- The wet end of a small impeller pump on a drone's spray tank.
- Datum: the impeller's axis, with z = 0 on the joint with the pump cup; the head lies on the -z side.
- Cup: 76 mm flange, four M4 screws on a 33 mm radius at 45°. Its spigot is 48 mm across and carries a 48 x 2 mm O-ring.
- Bracket: a plate against the flange's back at z = -3, held by the same screws. The head's body passes through its 56 mm hole.
- Impeller: 40 mm across, reaching to z = -13.2. Its vanes begin 9 mm from the axis.
- Spindle: 4 mm, with a 9 mm thrust collar that needs backing at z = -5.3.
- Inlet: on the axis, plugs into a 15.3 mm bore whose O-ring lies at z = -24.
- Outlet: at x = -19, parallel to the axis, for soft 12 x 8 mm hose under a spring clamp.
- 7 L/min at 2 bar.
- Pesticide, fertiliser, grit.
- 60,000 a year.

Pressure reaches past the 48 mm chamber to the 53.6 mm wall of the O-ring's groove, and pushes with 0.2 x 2,256 = 451 N, or about 113 N a screw. The 2.4 mm floor sees roughly 15 MPa as a clamped plate. PP-GF30 carries that and resists the chemicals, where nylon would swell and aluminium corrode.

The chamber is 14 mm deep, which leaves the vanes 0.8 mm. A step at its mouth holds the O-ring between head and cup, so the seal doesn't depend on how hard the screws are pulled.

The impeller's thrust needs a support in the middle of the inlet. A bridge 4 mm wide and 2 mm deep crosses the opening up to z = -5.3 and backs the collar, while liquid passes on both sides. It stays within 8 mm of the axis, inside the vanes.

The inlet is a 15 mm spigot, 16 mm long, which pushes into its 14.5 x 1.5 mm O-ring. A plain spigot would end in a sharp 14.7 mm edge, 0.2 mm wider than the ring's bore, which could cut the ring on the way in and let pesticide out. So the end has a lead-in 1.5 mm long at 20° to the axis, down to 13.6 mm. The outlet has a 10.4 mm bead to hold the hose behind its clamp. Two slides form that bead; everything else draws along the axis.

The part in CadQuery (millimetres):

```python
"""Pump head."""

from math import radians, tan
import cadquery as cq

BEAD_AT = 11
HOSE_GRIP = 15
PUMP_OUT_R = 19
PUMP_SCREW_R = 33
PUMP_FLANGE = 76
CORNER_R, RIB_R, SHUT_OFF = 1.2, 0.8, 3  # mouldings: radius between walls and at the roots of ribs, and the lean of open ends


def turned(profile, x=0, z=0):
    """Revolves a profile of (radius, z) about the upright axis through x."""
    return cq.Workplane("XZ", origin=(x, 0, z)).polyline(profile).close().revolve(360, (0, 0), (0, 1))


def rims(body, *places):
    """The round edges about z at these (radius, z)."""
    return body.edges("%CIRCLE").filter(
        lambda e: any(abs(e.radius() - r) + abs(e.Center().z - z) < 0.01 for r, z in places)
    )


def spigot(x, z, foot=1):
    """For a soft hose; its clamp sits between the foot and the bead."""
    return turned(
        [
            (0, 0),
            (5.6, 0),
            (5.5, -foot),
            (4.5, -foot - 0.6),
            (4.5, -foot - BEAD_AT + 0.5),
            (5.2, -foot - BEAD_AT),
            (4.2, -foot - HOSE_GRIP),
            (0, -foot - HOSE_GRIP),
        ],
        x,
        z,
    )


PUMP_DEPTH = 14
PUMP_BORE = 48
SPIGOT_L = 16
BRIDGE_Z = -5.3


def pump_inlet():
    bottom, top = -PUMP_DEPTH - SPIGOT_L - 2.4, BRIDGE_Z - 2
    r_mid = 5.6 - (SPIGOT_L + 2.4) * tan(radians(0.55))
    r_top = r_mid - (top + PUMP_DEPTH) * tan(radians(SHUT_OFF))  # under the bridge
    return turned([(0, bottom), (5.6, bottom), (r_mid, -PUMP_DEPTH), (r_top, top), (0, top)])


r, floor = PUMP_BORE / 2, -PUMP_DEPTH - 2.4

body = turned(
    [
        (0, -PUMP_DEPTH),
        (r - 0.3, -PUMP_DEPTH),
        (r, -1.6),
        (r + 2.8, -1.6),
        (r + 2.8, 0),
        (PUMP_FLANGE / 2, 0),
        (PUMP_FLANGE / 2 - 0.1, -3),
        (r + 3.4, -3),
        (r + 2.4, -4.5),
        (r + 2.1, floor),
        (0, floor),
    ]
)
body = rims(body, (r - 0.3, -PUMP_DEPTH), (r + 3.4, -3)).fillet(CORNER_R)
body = rims(body, (r + 2.8, -1.6)).fillet(0.4)  # in the O-ring's groove

# inlet, with a lead-in for its O-ring
body = body.union(
    turned(
        [
            (0, floor),
            (7.5, floor),
            (7.36, floor - SPIGOT_L + 1.5),
            (6.81, floor - SPIGOT_L),
            (0, floor - SPIGOT_L),
        ]
    )
)
body = body.union(spigot(-PUMP_OUT_R, floor))
body = rims(body, (5.6, floor), (7.5, floor)).fillet(RIB_R)

bridge = (
    cq.Workplane("XY", origin=(0, 0, -PUMP_DEPTH))
    .rect(4, 15.4)
    .extrude(BRIDGE_Z + PUMP_DEPTH, taper=1)
)
outlet_l = SPIGOT_L + 3
outlet = turned(
    [(0, 0), (3.3, 0), (3.3 - outlet_l * tan(radians(0.55)), -outlet_l), (0, -outlet_l)],
    -PUMP_OUT_R,
    -PUMP_DEPTH,
)
screws = cq.Workplane("XY").polarArray(PUMP_SCREW_R, 45, 360, 4).circle(4.3 / 2).extrude(-3)

result = body.union(bridge).cut(pump_inlet()).cut(outlet).cut(screws)
```
